- Purpose: holds a drone's arm tube down in its lower clamp. Each arm has two such places, 55 mm apart.
- Datum: the tube's axis, z up.
- Tube: octagonal, 36 mm across flats, corners cut by 8 mm and rounded to 3 mm.
- Lower clamp: 10 mm long, its top faces at z = 3, with two M3 threads at y = ±22. Its posts rise on both sides, with inner faces at y = ±25.8 and a 3 mm radius at each foot.
- Above: a plate with its underside at z = 22. A key reaches the clamp screws through 4 mm holes in it.
- At the inner place, an M3 screw from above must stand in a hole in the tube, so that the arm can't pull out. The plate has a 6.5 mm hole there for the screw's head.
- Load: 150 N of rotor thrust, 710 mm from the inner place, lifts the tube at the outer one with 1.94 kN.
- Vibration; 24,000 a year.

The cap must pull on the tube, not bottom on the clamp. Its lower faces therefore stop at z = 4, which leaves a 1 mm gap to the clamp. The ears' lower outer corners are cut by 1.2 mm to clear the radii at the posts' feet. They would meet them after 0.6 mm, so that is what the screws have to work in.

With 1.94 kN shared by two screws, each holds 0.97 kN, or about 190 MPa in an M3 thread. Their heads sit on ears at z = 18, below the plate but in line with its key holes.

I mill the profile from 6061-T6 plate, 10 mm thick to match the clamp. The inside follows the octagon, with 3 mm corner radii like the tube's. Over the tube the wall is 3.5 mm, which ends 0.5 mm under the plate. The ears end at y = ±25.5 and slip between the posts with 0.3 mm each side.

A tapped M3 hole in the middle takes the retaining screw. Every cap has it, so one part serves both places.

The part in build123d (millimetres):

```python
"""Clamp cap."""

from build123d import *

CLEAR = {3: 3.4, 4: 4.5, 6: 6.6}
CLAMP_T = 10
CLAMP_BOLT = 22
CLAMP_SPLIT = 3
CLAMP_EAR = 18
CLAMP_WALL = 3.5
INNER_AF = 36
INNER_CORNER = 8
INNER_R = 3
DOWN = (Align.CENTER, Align.CENTER, Align.MAX)


def left_and_right(half):
    """An outline from its half on the +x side."""
    return [*half, *((-x, y) for x, y in reversed(half) if x)]


def anticlockwise(points):
    return points if sum(a[0] * b[1] - b[0] * a[1] for a, b in zip(points, [*points[1:], points[0]])) > 0 else points[::-1]


def hole(d, depth):
    Cylinder(d / 2, depth, align=DOWN, mode=Mode.SUBTRACT)


TUBE_HALF, TUBE_FLAT = INNER_AF / 2, INNER_AF / 2 - INNER_CORNER
CLAMP_INSIDE = CLAMP_BOLT + 3.8
CAP_SECTION = left_and_right([(TUBE_FLAT + 1, TUBE_HALF + CLAMP_WALL), (TUBE_HALF, CLAMP_EAR), (CLAMP_INSIDE - 0.3, CLAMP_EAR), (CLAMP_INSIDE - 0.3, CLAMP_SPLIT + 2.2),
                              (CLAMP_INSIDE - 1.5, CLAMP_SPLIT + 1), (TUBE_HALF, CLAMP_SPLIT + 1), (TUBE_HALF, TUBE_FLAT), (TUBE_FLAT, TUBE_HALF)])


def clamp_profile(points):
    """Inside corners are as round as the tube's; outside ones are just broken."""
    points = [Vector(p) for p in anticlockwise(points)]
    with BuildSketch() as section:
        Polygon(*points, align=None)
        for a, b, c in zip([points[-1], *points], points, [*points[1:], points[0]]):
            fillet(section.vertices().sort_by_distance(b)[0], INNER_R if (b - a).cross(c - b).Z < 0 else 0.5)
    return section.sketch


with BuildPart() as cap:
    extrude(Plane.YZ * clamp_profile(CAP_SECTION), CLAMP_T / 2, both=True)
    with Locations((0, -CLAMP_BOLT, CLAMP_EAR), (0, CLAMP_BOLT, CLAMP_EAR)):
        hole(CLEAR[3], CLAMP_EAR)
    with Locations((0, 0, TUBE_HALF + CLAMP_WALL)):
        hole(3, CLAMP_WALL)  # for the screw that keeps the tube from pulling out

result = cap.part
```
